- Keeps splashes and dust out between a flat connector panel and the cast base of a robot, to IP54.
- The base has a window of 86 x 36 mm with 5.7 mm corners. Round it runs a step, 92 x 42 mm outside with 8.7 mm corners, 1.4 mm below the face on which the panel rests.
- The panel is 2 mm aluminium, 106 x 48 mm. Four M3 screws at ±49.5 and ±16 mm from the window's centre pull it down until it touches metal.
- The panel comes off for service and should bring the seal with it.
- 200 a year.

With four screws on a 2 mm panel, the seal must be soft, or the panel bows between them. Closed against metal, the step is 1.4 mm deep. Closed-cell EPDM foam 2 mm thick is squeezed by 0.6 mm there, or 30%. Open-cell foam would soak up splashes and let them through.

The ring is 91.6 x 41.6 mm outside, which leaves 0.2 mm to the step's wall on each side. Its opening is 85.6 x 35.6 mm, so the strip is 3 mm wide and reaches 0.2 mm into the window. It lies wholly inside the screws, so they need no seals of their own.

It is cut by laser from sheet. For 200 a year a cutting die brings nothing. Stuck to the panel, it comes away with it.

The model, in build123d:

```python
"""Panel gasket."""

from build123d import *

GASKET_T = 2
GASKET_W = 3
GASKET_PLAY = 0.2
PANEL_GAP = 0.7
PANEL_R = 5
REAR_WINDOW = (86, 36)


def window_outline(window, more):
    with BuildSketch() as outline:
        RectangleRounded(*(size + 2 * more for size in window), PANEL_R + PANEL_GAP + more)
    return outline.sketch


outside = window_outline(REAR_WINDOW, GASKET_W - GASKET_PLAY)
inside = window_outline(REAR_WINDOW, -GASKET_PLAY)

with BuildPart() as foam:
    extrude(outside, GASKET_T)
    extrude(inside, GASKET_T, mode=Mode.SUBTRACT)

result = foam.part
```
